M4 bolts hold a drone's fins down on its tubular tail booms, and their heads sit inside the tube in a nylon plug that would creep under a steady load. A spacer round each bolt has to carry the clamping force, up to 1,000 N, from a washer 9 mm below the boom's axis up to the inside of its 38.2 mm bore, and at two of the four bolts it passes a 6.2 mm hole in a cross tube. It stays in place for years in damp air from -20 to 45 °C; with four on each aircraft, 160 are needed a year.

The spacer has to be stiff, must not creep and has to fit between a 4 mm bolt and a 6.2 mm hole. Stainless tube of 6 × 0.8 mm does this: its 4.4 mm bore clears the bolt, and it needs no coating against damp. Its section is 13 mm², so 1,000 N gives 77 MPa, well below the yield of 304.

The length is the one size that matters. The sleeve's flat end meets a curved bore, so its rim touches first, 3 mm to each side of the middle. There the bore is √(19.1² - 3²) = 18.86 mm above the axis. With the 9 mm below it, the sleeve is 27.8 mm long. A much shorter one would leave the load on the nylon.

It is sawn to length and deburred, with no other features.

The part in CadQuery (millimetres):

```python
"""Post sleeve. Takes a fin bolt's clamping force from its washer to the boom's wall, past the nylon.

Its foot stands on the washer at z = 0, which is 9 mm below the boom's axis; z points up.
"""

import math
import cadquery as cq

BOOM_D = 40
BOOM_WALL = 0.9
BOOM_BORE = BOOM_D - 2 * BOOM_WALL
POST_SEAT = -9
POST_SLEEVE_D = 6
POST_SLEEVE_WALL = 0.8
POST_SLEEVE_L = round(math.sqrt((BOOM_BORE / 2) ** 2 - (POST_SLEEVE_D / 2) ** 2) - POST_SEAT - 0.03, 1)


def make_ring(bore, outside, height):
    """A plain ring along z; it stands on z = 0."""
    return cq.Workplane("XY").circle(outside / 2).circle(bore / 2).extrude(height)


result = make_ring(POST_SLEEVE_D - 2 * POST_SLEEVE_WALL, POST_SLEEVE_D, POST_SLEEVE_L)
```
